The shaft joins a quadcopter's propeller and motor bell to the motor's bearings. All heights are above the arm on which the motor stands.

- Bearings: bore 5 mm, at 2.5 to 7.5 and 9 to 14 mm. Their inner rings are 6.9 mm across, and the rotor must slide in without loading the balls.
- Bell: a reamed 5.5 mm bore from 15.4 to 19.5 mm. It may not turn on the shaft, even while the lock nut is run on or off.
- Propeller: on the bell, 7 mm high, bore 5.1 mm, under an M5 lock nut 6.4 mm tall.
- Below: an O-ring 1 mm thick, a washer and an M3 x 5 screw close the stack, and the O-ring must push the lower inner ring up.

Thrust is 23 N and torque 0.33 N·m, at 20,000 rpm. Grit and damp grass are normal. 12,000 a year.

Hard journals that don't rust call for stainless steel 420. It is turned and threaded soft, hardened, and then ground where it fits something.

The journal is 4.99 mm, a slip fit, so the rotor drops in freely and the O-ring can move the lower inner ring. A 6.8 mm collar rests on the upper inner ring and stays inside its 6.9 mm. The collar's other face carries the bell, so the nut clamps propeller and bell against it.

The bell's seat is ground to 5.535 mm, 0.035 mm tight. I estimate that it holds at least 1.7 N·m, to be tested with the lock nut.

The M5 thread starts 1.5 mm below the hub's top, so the nut clamps before it runs out, and the shaft ends 0.6 mm above the nut. The foot stands 0.75 mm below the lower bearing, which squeezes the O-ring by 0.25 mm. The M3 thread is 5.5 mm deep, for 4.5 mm of screw.

The model, in CadQuery:

```python
"""Motor shaft."""

import cadquery as cq

LEAD_IN = 0.3
M3_CORE = 2.5
CAP_UNDER = 15.4
SEAT_Z = 19.5
COLUMN_TOP = 14
BEARING_BORE = 5
BEARING_W = 5
BEARING_Z = (2.5, COLUMN_TOP - BEARING_W)
SHAFT_D = 5
SHAFT_TOP = 33.5
JOURNAL_D = BEARING_BORE - 0.01  # 5 f6: the rotor slides into its bearings, and the O-ring moves the lower inner ring
COLLAR_D, CAP_BORE, CAP_PRESS = 6.8, 5.5, 0.035  # the press fit holds the shaft while the lock nut is turned
O_RING_CORD = 1
O_RING_SQUEEZE = 0.25
END_THREAD = 5.5
SHAFT_FOOT = BEARING_Z[0] - O_RING_CORD + O_RING_SQUEEZE


def turned(profile):
    """The half section (radius, z) of a round piece."""
    return cq.Workplane("XZ").polyline(profile).close()


r, journal, collar, seat, c = SHAFT_D / 2, JOURNAL_D / 2, COLLAR_D / 2, (CAP_BORE + CAP_PRESS) / 2, LEAD_IN
drilled = SHAFT_FOOT + END_THREAD + 1.5
section = [(1.5, SHAFT_FOOT + 0.2), (1.7, SHAFT_FOOT), (journal - c, SHAFT_FOOT), (journal, SHAFT_FOOT + c), (journal, COLUMN_TOP), (collar, COLUMN_TOP), (collar, CAP_UNDER), (seat, CAP_UNDER),
           (seat, SEAT_Z - 1), (r, SEAT_Z - 0.3), (r, SHAFT_TOP - 0.6), (r - 0.6, SHAFT_TOP), (0, SHAFT_TOP),
           (0, drilled + 0.75), (M3_CORE / 2, drilled), (M3_CORE / 2, SHAFT_FOOT + END_THREAD), (1.5, SHAFT_FOOT + END_THREAD)]
shaft = turned(section).revolve(360, (0, 0, 0), (0, 1, 0))

result = shaft
```
